A spring mechanism works between two parallel plates, 84 mm apart. Design the rear one. Positions are (x right, h up) in mm from the main shaft's axis, seen from the front.

- Pressed bronze bushes with 3.7 mm shanks: Ø24.04 at (0,0) for the main shaft, Ø20.04 at (101,110) and (101,−110) for the operating shafts.
- Stops with Ø11.92 spigots, 3.7 long: for the sectors at (102.6,−56.8) and (57.7,79.0), for the cranks at (119.5,−152.5) and (146.1,120.5).
- M8 screws to posts behind and pillars in front: (48,37), (150,42), (−35,−56), (−6,86), (28,123), (162,5), (162,−75).
- Four further holes, which nothing in this switch fills: Ø7 at (−35,124), Ø6 at (−35,72), Ø5 at (−35,−77) and (−35,−148).

Estimated peaks, still to be tested, are 5.1 kN from a link on the shafts and 2.6 kN on a sector stop, 24 mm in front of the plate. The sector stops have Ø40 feet, to be joined for good. Expect 8,000 operations indoors, and 2,000 plates a year.

What matters is how the bores lie to each other: three shafts and four stops set the timing of the mechanism. The plate is laser-cut from 4 mm S355, then the bush and stop seats are reamed in one jig. An outline of 218 × 297 mm wouldn't repay a die at this volume.

The seats are 24 and 20 mm for the bushes, a press fit of 0.04, and 12 mm for the stops. The seven M8 holes are 8.4 mm, so that the plate finds its place on the crank stops' spigots and isn't held off by its screws.

If one small bush took a link's whole pull, its seat would carry 5,100 / (20 × 3.7) = 69 MPa, which S355 takes easily. It also welds well to the sector stops' feet, which spread a moment of 2,600 × 0.024 = 62 N·m over 40 mm.

Two ears on the right carry the crank stops. The plate is tumbled to take off burrs, and zinc plated only once the sector stops are welded on: welding over zinc gives harmful fumes and pores, and burns the coating off.

CAD program (FreeCAD, mm):

```python
"""Rear plate. Two ears on its right carry the crank stops"""

import FreeCAD as App
import Part
from FreeCAD import Vector
from math import acos, atan2, cos, degrees, dist, radians, sin, tan

CLOSE_CLEARANCE = {6: 6.4, 8: 8.4}
THROW = 60
PLATE_T = 4
FRAME_LEFT = -46
STANDOFFS = [(48, 37), (150, 42)]
TIE_AT = (-35, -56)
POST_AT = (-6, 86)
TIES = [TIE_AT, POST_AT]
BOLTED_PILLARS = [(28, 123), (162, 5), (162, -75)]
SHAFT_X, SHAFT_H = 101, 110
CENTRE, SWITCH_AT, EARTH_AT = (0, 0), (SHAFT_X, -SHAFT_H), (SHAFT_X, SHAFT_H)
SHAFT_D = 20
SPINDLE_D = 16
BUSH_WALL = 2
STUD_D = 12
MAIN_R = 50
SECTOR_R = 48
SECTOR_ARM_W = 24
LINK_L = 123.5
CRANK_R = 32
CRANK_REST = 170
CHEEK_R = 31
CRANK_NOSE, CRANK_SPUR = (CRANK_R, 0, 13), (36, 108, 7)  # lobes of a cheek: reach, angle, tip radius
CRANK_STOP_D = 16
CRANK_STOP_ARM = 25
SECTOR_STOP_R = 44
BUFFER_D = 36


def polar(radius, angle, centre=(0, 0)):
    return centre[0] + radius * cos(radians(angle)), centre[1] + radius * sin(radians(angle))


def heading(start, end):
    return degrees(atan2(end[1] - start[1], end[0] - start[0]))


def turned(point, angle, centre=(0, 0)):
    """A point of a lever that lies at that angle about the centre."""
    return polar(point[1], angle + 90, polar(point[0], angle, centre))


def elbow_angle(pivot, arm, end, link):
    """Where an arm on that pivot points when its tip lies a link's length from the end."""
    reach = dist(pivot, end)
    return heading(pivot, end) + degrees(acos((reach**2 + arm**2 - link**2) / (2 * reach * arm)))


def sector_angle(shaft, rotor):
    """Where the sector's arm on that shaft points, with the rotor so far from open."""
    return elbow_angle(shaft, SECTOR_R, polar(MAIN_R, rotor), LINK_L)


SHAFTS = (SWITCH_AT, EARTH_AT)
CRANK_ANGLES = (CRANK_REST, CRANK_REST - 180)
SECTOR_ENDS = [sector_angle(s, way * THROW) for s, way in zip(SHAFTS, (1, -1))]
SECTOR_STOPS = [turned((SECTOR_STOP_R, -(SECTOR_ARM_W + BUFFER_D) / 2), a, s) for s, a in zip(SHAFTS, SECTOR_ENDS)]
STOP_FLANKS = [angle + degrees(acos((CHEEK_R - tip_r) / reach)) for reach, angle, tip_r in (CRANK_SPUR, CRANK_NOSE)]
CRANK_STOPS = [turned((CHEEK_R + CRANK_STOP_D / 2, -CRANK_STOP_ARM), a + flank, s) for s, a, flank in zip(SHAFTS, CRANK_ANGLES, STOP_FLANKS)]


def outline(*corners):
    """A flat outline through corners (x, y, radius)."""
    points = [Vector(x, y, 0) for x, y, radius in corners]
    arcs = []
    for i, (x, y, radius) in enumerate(corners):
        corner = points[i]
        back = (points[i - 1] - corner).normalize()
        ahead = (points[(i + 1) % len(points)] - corner).normalize()
        half = back.getAngle(ahead) / 2
        inward = (back + ahead).normalize()
        setback = radius / tan(half)
        middle = corner + inward * (radius / sin(half) - radius)
        arcs.append((corner + back * setback, middle, corner + ahead * setback))
    edges = []
    for i, (start, middle, end) in enumerate(arcs):
        edges.append(Part.LineSegment(arcs[i - 1][2], start).toShape())
        edges.append(Part.Arc(start, middle, end).toShape())
    return Part.Face(Part.Wire(edges))


def holes(*groups):
    """Round holes through the plate; each group is (diameter, places)."""
    return [
        Part.makeCylinder(diameter / 2, PLATE_T + 2, Vector(x, y, -1))
        for diameter, places in groups
        for x, y in places
    ]


plate = outline(
    (FRAME_LEFT, 132, 10), (FRAME_LEFT, -160, 6), (98, -160, 10), (108, -165, 10), (132, -165, 12), (132, -112, 10),
    (172, -88, 8), (172, 54, 8), (157, 60, 10), (157, 131, 10), (138, 131, 10), (127, 109, 3), (120, 132, 14),
).extrude(Vector(0, 0, PLATE_T))
plate = plate.cut(holes(
    (SHAFT_D + 2 * BUSH_WALL, [CENTRE]), (SPINDLE_D + 2 * BUSH_WALL, SHAFTS), (STUD_D, SECTOR_STOPS + CRANK_STOPS),
    (CLOSE_CLEARANCE[8], STANDOFFS + BOLTED_PILLARS + TIES),
    (7, [(-35, 124)]), (6, [(-35, 72)]), (5, [(-35, -77), (-35, -148)]),
))

result = plate
Part.show(result)
```
